Two folding blades must be tied to a drone motor at up to 6,100 rpm, each pulling outward with about 2.3 kN. The part sits on the motor's flat top, the datum, round a 10 mm shaft stub and over four M3 threads on a 23 mm circle. Each blade turns on an upright pin 36 mm from the axis, with a 6 mm end, 4.5 mm long, pointing down into this part; the pin's top is held by a 3 mm bridging plate whose underside lies 19.8 mm up, fixed by M4 screws 19 mm from the axis. The blade's eye is 24 mm wide, fills the space between with its washers from 5 mm up, and must be free to swing at least 90 degrees each way for stowing. Each year 800 are needed, and they work in pesticide mist.

The two blades pull against each other, so the shortest path is a straight bar from pin to pin. It shares the load with the bridging plate, and takes about 1.15 kN. Round a pin's hole the bar keeps (22 − 6) × 5 = 80 mm², which gives 14 MPa. That is low, as it should be for a part that is loaded at every flight; 7075-T6 adds margin for fatigue and for the threads.

In the middle the bar widens to 32 mm for the shaft and the four screws, and is milled down to 4 mm thick.

Two 9 mm posts rise to the plate, tapped M4. They stand 17 mm from the pins, so the round eye clears them by 0.5 mm, and the blade's root meets them only after 104 degrees.

Everything that sets balance, the 10.03 mm pilot and both pin holes, is reamed in the same set-up as the milling. The part is cut from flat bar, tumbled and anodised.

The model, in CadQuery:

```python
"""Prop hub."""

import cadquery as cq

PITCH = {3: 0.5, 4: 0.7}
CLEAR = {3: 3.4, 4: 4.5}
PROP_PCD = 23
SHAFT_D = 10
PIVOT_R, POST_R, HUB_POST_D = 36, 19, 9
SPIGOT_D = 6
HUB_W = 22
HUB_D = 32
HUB_T = 5
HUB_FLOOR = 4
HUB_DIP = 28
ROOT_T = 11
WASHER_T = 1.6
WAVE_GAP = 0.6
BLADE_Z = HUB_T + WASHER_T + ROOT_T / 2
HUB_PLATE_Z = BLADE_Z + ROOT_T / 2 + WASHER_T + WAVE_GAP

POSTS = [(-POST_R, 0), (POST_R, 0)]
PIVOTS = [(-PIVOT_R, 0), (PIVOT_R, 0)]


def tapped(body, size, points, depth):
    """A blind tapped hole, drilled three pitches deeper."""
    return (
        body.pushPoints(points)
        .hole(size, depth)
        .pushPoints(points)
        .hole(size - PITCH[size], depth + 3 * PITCH[size])
    )


hub = (
    cq.Workplane("XY")
    .slot2D(2 * PIVOT_R + HUB_W, HUB_W)
    .extrude(HUB_T)
    .union(cq.Workplane("XY").circle(HUB_D / 2).extrude(HUB_T))
    .edges("|Z")
    .edges(cq.selectors.BoxSelector((1 - HUB_D / 2, -HUB_D, -1), (HUB_D / 2 - 1, HUB_D, HUB_T + 1)))
    .fillet(6)
)

dip = cq.Workplane("XY", origin=(0, 0, HUB_FLOOR)).rect(HUB_DIP, 2 * HUB_D).extrude(HUB_T)
posts = (
    cq.Workplane("XY", origin=(0, 0, HUB_T))
    .pushPoints(POSTS)
    .circle(HUB_POST_D / 2)
    .extrude(HUB_PLATE_Z - HUB_T)
)
hub = hub.cut(dip).union(posts)

hub = tapped(hub.faces(">Z").workplane(origin=(0, 0, 0)), 4, POSTS, 9)
hub = (
    hub.pushPoints(PIVOTS)
    .hole(SPIGOT_D)
    .pushPoints([(0, 0)])
    .hole(SHAFT_D + 0.03)
    .polarArray(PROP_PCD / 2, 45, 360, 4)
    .hole(CLEAR[3])
)

result = hub
```
